Customers' fittings, with an M16 x 1.5 female thread and needing 30 mm of stud, must be joined to the 20 mm hollow rod of an electric cylinder, which has an M16 x 1 thread 22 mm deep in its end. The joint takes 1,500 N both ways and is tightened with a spanner. At assembly the cap's 20 mm bush is passed over this piece onto the rod. With the cylinder retracted, the rod's end face stands 0.5 mm outside the lip of a rubber wiper, and an overrun can draw it 8 mm further in. The site is dusty; 500 are needed a year.

The piece is a double-ended stud with a collar between, turned from C45 bar and nickel plated against rust.

Only the thread centres it in the rod, so it may sit slightly off the axis. The collar is therefore 19.7 mm, and the bush still passes with 0.15 mm of room all round. The collar is 20 mm long and has two flats, 17 mm across, on its outer 10 mm.

The collar's length keeps the wiper on the round part, even in a full overrun, which takes its lip 7.5 mm past the rod's end face. The flats' run-out begins 8.65 mm from that face. A 15 mm collar would let the lip about 4 mm onto the flats, and dust in: 19.6 mm across when free, the lip would stand up to 1.3 mm clear of each flat. On the round part it grips by only 0.05 mm all round, so a collar off the axis by the whole 0.15 mm that the bush allows still leaves 0.1 mm open on one side during an overrun.

At assembly the wiper comes over the piece with the cap, so the flats run out at 45° and the lip rides up instead of catching on a step.

The stub is M16 x 1, 20 mm long, and the stud M16 x 1.5, 30 mm long. Both have a relief at the collar. The smaller, 13.8 mm, carries 1,500 N at 10 MPa.

The part in build123d (millimetres):

```python
"""Rod end."""

import math
from build123d import *

EDGE = 0.3
BODY = 53
ROD_D = 20
NECK_L = 2
STUB_D = 16
STUB_L = 20
STUB_NECK = 14.6
END_D = ROD_D - 0.3  # only its thread centres the rod end, and the cap's bush passes over its collar onto the rod
END_L, FLATS, FLATS_L = 20, 17, 10  # an overrun takes the wiper's lip 7.5 along the collar, short of the flats; they run out at 45 degrees, which the lip rides up at assembly
STUD_D = 16
STUD_L = 30
STUD_NECK = 13.8
STUD_NECK_L = 2.5
ROD_END_OUTLINE = [(0, -STUB_L), (STUB_D, -STUB_L, 0.8), (STUB_D, 0), (END_D, 0, EDGE), (END_D, END_L, EDGE), (STUD_D, END_L),
                   (STUD_D, END_L + STUD_L, 1.1), (0, END_L + STUD_L)]


def broken(outline):
    """The outline's points, with each chamfered corner as two."""
    points = []
    for k, (d, z, *c) in enumerate(outline):
        if not c or not c[0]:
            points.append((d, z))
            continue
        for other in (outline[k - 1], outline[(k + 1) % len(outline)]):
            share = c[0] / math.hypot((other[0] - d) / 2, other[1] - z)
            points.append((d + share * (other[0] - d), z + share * (other[1] - z)))
    return points


def half_section(outline):
    with BuildSketch(Plane.XZ) as section:
        Polygon(*[(d / 2, z) for d, z in broken(outline)], align=None)
    return section.sketch


def groove(d, z0, z1, outside=BODY):
    revolve(half_section([(d, z0), (outside, z0), (outside, z1), (d, z1)]), axis=Axis.Z, mode=Mode.SUBTRACT)


foot = END_L - FLATS_L
with BuildPart() as end:
    revolve(half_section(ROD_END_OUTLINE), axis=Axis.Z)
    groove(STUB_NECK, -NECK_L, 0)
    groove(STUD_NECK, END_L, END_L + STUD_NECK_L)
    with BuildSketch(Plane.YZ):
        Polygon((FLATS / 2, END_L), (FLATS / 2, foot), (FLATS / 2 + foot, 0), (FLATS / 2 + foot, END_L), align=None)  # spanner flats
        mirror(about=Plane.YZ)
    extrude(amount=ROD_D, both=True, mode=Mode.SUBTRACT)

result = end.part
```
